This is the floor of a spring-fired parachute tube, 58 mm outside and 56 inside, on a drone that works in mist; sizes run from its axis and underside. A 47 mm spring of 2.8 mm wire, 34 mm long when cocked, pushes a piston's face at 45 mm with 121 N; the piston's boss ends at 27 mm, may sink 0.8 mm further, and carries a 6 mm rod down to a lever pivoted on the underside, 15 mm ahead. Behind, at 39 mm, is a mini servo's shaft (case 23 × 12 mm, reaching 5.5 mm right of the shaft and 17.5 left, tabs at 11.3 mm, screws 28.5 mm apart, an 18 mm horn below); a 4 mm safety pin goes in 2.8 mm right and 23.5 behind, or parks 20 left and 28.5 behind; a 1.5 mm cord is tied here; two M5 screws enter from below, 21 mm to each side and 8 behind. Forty yearly.

The seats and holes are reached from above, from below and from three sides, which would mean five set-ups on a plain mill. Printed in nylon powder they are one piece, and their positions to each other are fixed.

The spring's length sets its ledge at 45 − 34 = 11 mm. Over the ring of wire, 121 N is only 0.3 MPa, low enough for nylon that stays loaded. A central boss rises to 26.2 mm and stops the piston 0.8 mm past cocked. Its top is a funnel, 11 mm wide, which leads the rod into a 6.5 mm guide.

A spigot of 55.4 mm, 12 mm high, centres the tube and takes three screws through its wall. The servo drops into a 23.5 × 12.5 mm pocket. Bosses 11 mm high take long M5 inserts. Both pin holes are narrow up to 8 mm above the underside, where the pin's sprung ball can catch. Two 2 mm drains let water out.

The part in CadQuery (millimetres):

```python
"""Canister base. The latch swings on its underside, z = 0. The spring stands on its ledge, and its boss stops the piston 0.8 mm past cocked."""

import math
import cadquery as cq

PILOT_29, PILOT_22 = 2.3, 1.8  # for ST2.9 and ST2.2 screws in nylon
LEAD_IN = 0.4
CAN_D = 58
CAN_WALL = 1
BASE_T, BASE_SPIGOT_H, BASE_PLAY, BASE_BOSS_D, BASE_FUNNEL_D = 5, 12, 0.6, 18, 11
CAN_SCREW_ANGLES, CAN_SCREW_Z = (90, 180, 0), 3.5
THUMB_AT = (21, -8)
THUMB_THREAD = 5
THUMB_BOSS_D = 10
CRANK_Y = -39
HORN_GAP = 0.3
MINI_HORN_D = 18
LATCH_PIVOT = 15
LATCH_W = 9
SAFETY_HOLE = 4.2
SAFETY_LAND = 8
SAFETY_BALL = 0.4
SAFETY_DROP = 2.3
SAFETY_KNOB = (8, 8)
SAFETY_AT, SAFETY_PARK = (2.8, -23.5), (-20, -28.5)
MINI_SERVO = (23, 12, 27)
MINI_SHAFT = 5.5
MINI_TAB = (33, 2)
MINI_HOLES = 28.5
MINI_TAB_Z = 11
PISTON_Z = 45
PISTON_BOSS_H = 18
OVERTRAVEL = 0.8
ROD_D = 6
ROD_NOSE = 4
ROD_TOP = PISTON_Z - PISTON_BOSS_H
SPRING_D = 47
SPRING_WIRE = 2.8
SPRING_Z = 11
SPRING_PLAY = 0.6
CORD_HOLE = 2
CORD_R = 16
CORD_START = 125
SIDES = (1, -1)


def both_sides(points):
    return [(side * x, y) for side in SIDES for x, y in points]


def polar(r, angle):
    return r * math.cos(math.radians(angle)), r * math.sin(math.radians(angle))


MINI_X = MINI_SHAFT - MINI_SERVO[0] / 2
MINI_BOLTS = [(MINI_X + side * MINI_HOLES / 2, CRANK_Y) for side in SIDES]

r, spigot, top = CAN_D / 2, CAN_D / 2 - CAN_WALL - BASE_PLAY / 2, BASE_T + BASE_SPIGOT_H
wall, ledge, boss, stop = SPRING_D / 2 + SPRING_PLAY, SPRING_D / 2 - SPRING_WIRE - 2, BASE_BOSS_D / 2, ROD_TOP - OVERTRAVEL
seat, guide, funnel = MINI_TAB_Z + HORN_GAP, ROD_D / 2 + 0.25, BASE_FUNNEL_D / 2

piece = (
    cq.Workplane("XZ")
    .polyline([(guide, 0), (r, 0), (r, BASE_T), (spigot, BASE_T), (spigot, top - 1), (spigot - 1, top), (wall + LEAD_IN, top), (wall, top - LEAD_IN), (wall, SPRING_Z),
               (ledge, SPRING_Z), (ledge, BASE_T), (boss, BASE_T), (boss, stop - 1), (boss - 1, stop), (funnel, stop), (guide, stop - ROD_NOSE)])
    .close()
    .revolve(360, (0, 0, 0), (0, 1, 0))
)

thumbs = cq.Workplane("XY").pushPoints(both_sides([THUMB_AT]))
piece = piece.union(thumbs.circle(THUMB_BOSS_D / 2).extrude(SPRING_Z))
piece = piece.cut(thumbs.circle(THUMB_THREAD / 2 + 0.5).extrude(SPRING_Z))

latch = cq.Workplane("XY", origin=(0, LATCH_PIVOT, 0))
piece = piece.union(latch.rect(LATCH_W, 2 * (LATCH_PIVOT - boss + 1)).extrude(SPRING_Z - 1))
piece = piece.cut(latch.circle(2).extrude(8))

servo = cq.Workplane("XY", origin=(MINI_X, CRANK_Y, 0))
piece = (
    piece.union(servo.rect(MINI_TAB[0] + 3, MINI_SERVO[1] + 4).extrude(seat))
    .union(servo.moveTo(0, MINI_SERVO[1] + 1).rect(MINI_TAB[0] + 3, MINI_SERVO[1]).extrude(BASE_T))
    .cut(servo.rect(MINI_SERVO[0] + 0.5, MINI_SERVO[1] + 0.5).extrude(seat))
    .cut(cq.Workplane("XY", origin=(0, CRANK_Y, 0)).circle(MINI_HORN_D / 2 + 0.5).extrude(BASE_T))
    .cut(cq.Workplane("XY", origin=(0, 0, seat)).pushPoints(MINI_BOLTS).circle(PILOT_22 / 2).extrude(-7))
)

piece = piece.union(
    cq.Workplane("XY", origin=(*SAFETY_PARK, -SAFETY_DROP)).circle(SAFETY_KNOB[0] / 2 + 0.5).extrude(SAFETY_DROP + SAFETY_LAND)
)
safety = [SAFETY_AT, SAFETY_PARK]
piece = piece.cut(cq.Workplane("XY").pushPoints(safety).circle(SAFETY_HOLE / 2).extrude(SAFETY_LAND, both=True))
piece = piece.cut(
    cq.Workplane("XY", origin=(0, 0, SAFETY_LAND)).pushPoints(safety).circle(SAFETY_HOLE / 2 + SAFETY_BALL).extrude(SPRING_Z - SAFETY_LAND)
)

cords = [polar(CORD_R, CORD_START), *both_sides([polar(CORD_R, -45)])]  # the piston's cord, and two drains
piece = piece.cut(cq.Workplane("XY").pushPoints(cords).circle(CORD_HOLE / 2).extrude(BASE_T))

for a in CAN_SCREW_ANGLES:
    screw = cq.Plane(origin=(*polar(spigot, a), BASE_T + CAN_SCREW_Z), xDir=(0, 0, 1), normal=(*polar(1, a), 0))
    piece = piece.cut(cq.Workplane(screw).circle(PILOT_29 / 2).extrude(7, both=True))

result = piece
```
